A drag chain brings cables and hoses from a machine's column to its moving head. Its fixed end needs a bracket on top of the column.

Origin: the column top's rear edge, at the chain's middle; x across, y rearward, z up.

- Column: two M6 threads at y=-34, x=-4 and 34.
- Chain end: it lies against an upright face at y=121, facing forward, and covers z=38 to 66. Two M6 screws from the front, x=±20, z=50.
- Cable clamp on the same face: M5 at x=±34, z=26.
- Cables and hoses leave the clamp downward, within x=±28 and up to 28 in front of the face, and go on down behind the column.

When the head starts at its peak, some 2 kg of chain and cables pull up or down with about 210 N, 17.5 in front of the face. Oil mist; 400 a year.

The chain's seat stands 121 mm behind the column's edge, so the bracket is a cantilever: a foot on the column and an upright at its end. One bend in a 5 mm plate makes both.

An upward pull bends it most at its two screws, 137 mm from the load: 210 x 137 / (87 x 5² / 6) = 79 N/mm² beside their holes, far below the 235 N/mm² at which S235 yields.

Cables and hoses have to pass straight through the foot. A window 58 mm wide is cut across the bend, reaching 34 mm in front of the upright's face. Strips 21 mm wide remain on each side and join foot and upright.

The 5 mm plate also gives M6 five full threads, so chain end and clamp are screwed on from the front without nuts.

Laser cutting makes outline, window and holes at once; after bending and tapping the bracket is powder coated.

The part in CadQuery (millimetres):

```python
"""Chain bracket, drawn where it stands in the machine: the brief's origin lies at x=128, y=1560, z=2060, with the axes the same way."""

import math
import cadquery as cq

SPINDLE_Y = 765
Z_BED = 1330
CLEARANCE = {6: 6.6}

BLOCK_H = 36
COLUMN_TOP = 2060
COLUMN_CROWN = 1560
HEAD_BACK = Z_BED - BLOCK_H - SPINDLE_Y
HEAD_PLATE = 28
LINK_H = 35
LINK_PITCH = 50
CHAIN_END = 48
LINK_BEND = 15
CHAIN_X = 128
CHAIN_BRACKET_T = 5
MAST_Y = HEAD_BACK - HEAD_PLATE
CHAIN_SPAN = LINK_PITCH / math.tan(math.radians(LINK_BEND / 2)) + LINK_H

back, top, t = SPINDLE_Y + MAST_Y + CHAIN_SPAN, COLUMN_TOP + 86, CHAIN_BRACKET_T

# The bent sheet, with an inside radius of one thickness
bracket = (
    cq.Workplane("YZ", origin=(CHAIN_X - 50, 0, 0))
    .moveTo(COLUMN_CROWN - 50, COLUMN_TOP)
    .lineTo(back - t, COLUMN_TOP)
    .tangentArcPoint((2 * t, 2 * t))
    .lineTo(back + t, top - 20)
    .lineTo(back, top - 20)
    .lineTo(back, COLUMN_TOP + 2 * t)
    .tangentArcPoint((-t, -t))
    .lineTo(COLUMN_CROWN - 50, COLUMN_TOP + t)
    .close()
    .extrude(100)
)

# Window through the bend
bracket = bracket.cut(
    cq.Workplane("XY", origin=(CHAIN_X - 29, back - 34, COLUMN_TOP))
    .box(58, 34 + t, 2 * t + 2, centered=False)
)

# Clearance holes for the screws into the column
bracket = bracket.cut(
    cq.Workplane("XY", origin=(CHAIN_X, COLUMN_CROWN - 34, COLUMN_TOP))
    .pushPoints([(-4, 0), (34, 0)])
    .circle(CLEARANCE[6] / 2)
    .extrude(t)
)

# Tapped holes for the chain's end and its clamp
upright = cq.Workplane("XZ", origin=(CHAIN_X, back, top))
chain_holes = upright.pushPoints([(x, 12 - CHAIN_END) for x in (-20, 20)]).circle(6 / 2).extrude(-t)
clamp_holes = upright.pushPoints([(x, -CHAIN_END - 12) for x in (-34, 34)]).circle(5 / 2).extrude(-t)

result = bracket.cut(chain_holes).cut(clamp_holes)
```
